- Ties together the two legs on one side of a drone's landing gear, so that they do not rack when the skid catches in stubble.
- Datum: midway between the legs, measured along the line that joins them.
- Legs: 20 mm tubes with their axes at ±71 mm.
- A split clamp on each leg offers a 16 mm bore, open from ±43 mm outwards to the leg. Pegs 3.8 mm thick stand 1.6 mm into each bore at ±51 mm, square to the plane of the legs.
- Load: up to 17.6 N m of bending at each end, in the plane of the legs.
- Mud, pesticide and washing.
- Number: 4,000 a year.

This is a short beam bent at both ends, with its 16 mm outside set by the clamps. A tube with a 1 mm wall has a section modulus of 166 mm³ and carries 17,600 / 166 = 106 MPa. In 6061-T6, which yields at about 240, that leaves a factor of two.

The length is 121 mm. Each end stops 0.5 mm short of its leg, so saw tolerance cannot hold the legs apart while the clamps close.

Two 4.1 mm holes, at ±51 mm, run right through for the pegs, with 0.3 mm of play. They lie square to the plane of bending, at the tube's least stressed fibres, and inside the clamps. The pegs stop the tube from sliding or turning if the clamps lose grip.

Sawing and a drilling jig are all it needs, then anodising against the spray.

The part in CadQuery (millimetres):

```python
"""Brace."""

import cadquery as cq

LEG_D, LEG_WALL, BRACE_D = 20, 1.0, 16
LEG_Y = 71
BRACE_TEE = (LEG_D, 40, BRACE_D, 28)
PEG_HOLE = 4.1
PEG_IN = 8
BUTT_GAP = 0.5


def tube(d, wall, start, end, holes=()):
    """A length of tube along x, with holes right through: (x, "y" or "z", diameter)."""
    length = (
        cq.Workplane("YZ")
        .workplane(offset=start)
        .circle(d / 2)
        .circle(d / 2 - wall)
        .extrude(end - start)
    )
    for x, along, size in holes:
        plane = "XZ" if along == "y" else "XY"
        length = length.cut(cq.Workplane(plane).moveTo(x, 0).circle(size / 2).extrude(d, both=True))
    return length


CROSS_END = LEG_Y - LEG_D / 2 - BUTT_GAP
CROSS_PEGS = [(side * (LEG_Y - BRACE_TEE[3] + PEG_IN), "z", PEG_HOLE) for side in (-1, 1)]

result = tube(BRACE_D, LEG_WALL, -CROSS_END, CROSS_END, CROSS_PEGS)
```
